- A tappet rides on each valve cam of a small diesel and lifts a pushrod. The camshaft turns at 1,500 rpm.
- Heights are above the camshaft's axis, which the tappet's own axis crosses.
- Cam: base radius 14, lift 7, nose radius 5, flanks of radius 100, up to 12 wide. Its line of contact wanders up to 12.6 mm to either side of the tappet's axis.
- Guide: a 10 mm bore in the aluminium crankcase, from about 38 to 70. The tappet goes in from below, before the camshaft.
- Pushrod: 7 across, with an edge rounded 2.5. Its end rests at 71 and must not slip off sideways.
- Peak load, as the exhaust valve opens: 110 N of spring, 380 N of gas (5 bar assumed on 755 mm²) and 0.2 kg x 2,100 m/s² = 420 N, together 0.9 kN.
- Lubrication is by oil splash, at about 100 °C.
- Two per engine, 6,000 a year.

The cam's contact line, up to 12 wide, wanders 12.6 mm each way. Its ends reach √(12.6² + 6²) = 14 mm, so the foot is a disc 28 across. Its edge is rounded 0.6, which leaves 26.8 flat: where the line is farthest out, only its middle 9 mm bears. Even if the whole 0.9 kN came there on the nose's 5 mm radius, the pressure would be 0.85 GPa, which a case-hardened foot stands.

A 28 mm foot on a 10 mm stem would waste four fifths of a turned bar. The stem is therefore extruded and the foot headed, cold, from 16MnCr5. Case-hardening then gives a hard skin where cam and guide rub, over a tough core. Foot and stem are ground.

- **Foot:** 3.5 thick at its rim, rising in a shallow cone to the stem with a 2 mm fillet, where the off-centre load bends it.
- **Stem:** 9.96 across, with 0.04 of play in the bore. It is long enough to fill the whole guide at rest and at full lift.
- **Cup:** 3 deep and 7.2 across at its floor, so the 7 mm pushrod can tilt a little but can't slip out. The floor lies 57 above the foot's face, and the whole tappet is 60 long.

The model, in FreeCAD:

```python
"""Tappet. Heights run from the crankshaft's axis, 45 below the camshaft's."""

from math import radians, sin, tan
import FreeCAD as App
import Part
from FreeCAD import Vector

SHAFT_CENTRES = 90
CAM_ANGLE = 30
CAM_BASE = 14
TAPPET_TOP = 116


def corner_arc(before, corner, after, r):
    a, b = (before - corner).normalize(), (after - corner).normalize()
    half = a.getAngle(b) / 2
    middle = corner + (a + b).normalize() * (r / sin(half) - r)
    return [corner + a * (r / tan(half)), middle, corner + b * (r / tan(half))]


def outline(*points):
    """A polygon of (radius, height) in the XZ plane; a third number rounds that corner."""
    p = [Vector(q[0], 0, q[1]) for q in points]
    corners = [corner_arc(p[k - 1], p[k], p[(k + 1) % len(p)], q[2]) if len(q) > 2 else [p[k]]
               for k, q in enumerate(points)]
    edges = []
    for corner, following in zip(corners, corners[1:] + corners[:1]):
        if len(corner) == 3:
            edges.append(Part.Arc(*corner).toShape())
        edges.append(Part.LineSegment(corner[-1], following[0]).toShape())
    return Part.Face(Part.Wire(edges))


def turned(profile):
    """Revolves a profile of (radius, height) about the Z axis."""
    return outline(*profile).revolve(Vector(0, 0, 0), Vector(0, 0, 1), 360)


TAPPET_FOOT = SHAFT_CENTRES * sin(radians(CAM_ANGLE)) + CAM_BASE
TAPPET = [(0, TAPPET_FOOT), (14, TAPPET_FOOT, 0.6), (14, TAPPET_FOOT + 3.5, 1), (4.98, TAPPET_FOOT + 4.5, 2), (4.98, TAPPET_TOP + 3), (3.7, TAPPET_TOP + 3), (3.6, TAPPET_TOP, 2), (0, TAPPET_TOP)]

result = turned(TAPPET)
Part.show(result)
```
